The two hand grips of a tug's tiller end, at the bottom, inside the tiller's column. Give those ends something to be fixed to.

The column is folded 2 mm stainless sheet, 124 mm wide inside. Its back wall's outer face is the datum for depth. Each grip ends in a steel tongue with a flat that faces forward, 26 mm ahead of the datum. An M8 screw enters it from the front, 27 mm from the column's centreline. The grips are bent and welded, so expect these holes to wander 2 mm sideways and 1 mm in height. The front cover's lips begin 51 mm ahead of the datum; screw heads must stay behind them.

Load per grip: 400 N fore or aft, with 40 N m about the vertical. Wiped daily. 60 a year.

The thin back wall would bend under a grip's twist. The column's sides are stiff in their own plane, so a bar welded between them takes the load there. It is laser-cut from 10 mm 304, the column's own family, and is polished with it after welding.

- Length 124 mm fits between the sides; height is 26 mm.
- Two slots, 14 × 11 mm, sit 27 mm from the centre. Round an M8 screw they allow 3 mm sideways and 1.5 mm up or down, more than the expected wander. The grip is thus clamped where it falls, without being forced.
- At a slot, 15 mm of height remains: section modulus 15 × 10² / 6 = 250 mm³. If the whole 40 N m bent it there, the stress would be 160 MPa, below 304's yield of about 210 MPa.
- The bar's rear face meets the flats, and its front ends 36 mm ahead of the datum. That leaves 15 mm for a thick washer and the screw head.

CAD program (FreeCAD, mm):

```python
"""Grip bar. Welded between the column's sides, which so take the grips' load in their own plane.

Its rear face lies on y = 0, 26 mm ahead of the datum (the back wall's outer face); forward is -y.
"""

import FreeCAD as App
import Part
from FreeCAD import Vector

SKIN = 2  # polished sheet
COLUMN_HALF = 64
TANG_SCREW_U = 27
GRIP_BAR_T, GRIP_BAR_H, GRIP_BAR_SLOT = 10, 26, (11, 14)
SIDES = (-1, 1)


def slot(u):
    r = GRIP_BAR_SLOT[0] / 2
    a = GRIP_BAR_SLOT[1] / 2 - r
    p1, p2 = Vector(u - a, 0, -r), Vector(u + a, 0, -r)
    p3, p4 = Vector(u + a, 0, r), Vector(u - a, 0, r)
    wire = Part.Wire([
        Part.LineSegment(p1, p2).toShape(),
        Part.Arc(p2, Vector(u + a + r, 0, 0), p3).toShape(),
        Part.LineSegment(p3, p4).toShape(),
        Part.Arc(p4, Vector(u - a - r, 0, 0), p1).toShape(),
    ])
    return Part.Face(wire).extrude(Vector(0, -GRIP_BAR_T, 0))


half_width = COLUMN_HALF - SKIN
bar = Part.makeBox(2 * half_width, GRIP_BAR_T, GRIP_BAR_H,
                   Vector(-half_width, -GRIP_BAR_T, -GRIP_BAR_H / 2))
for side in SIDES:
    bar = bar.cut(slot(side * TANG_SCREW_U))

result = bar
Part.show(result)
```
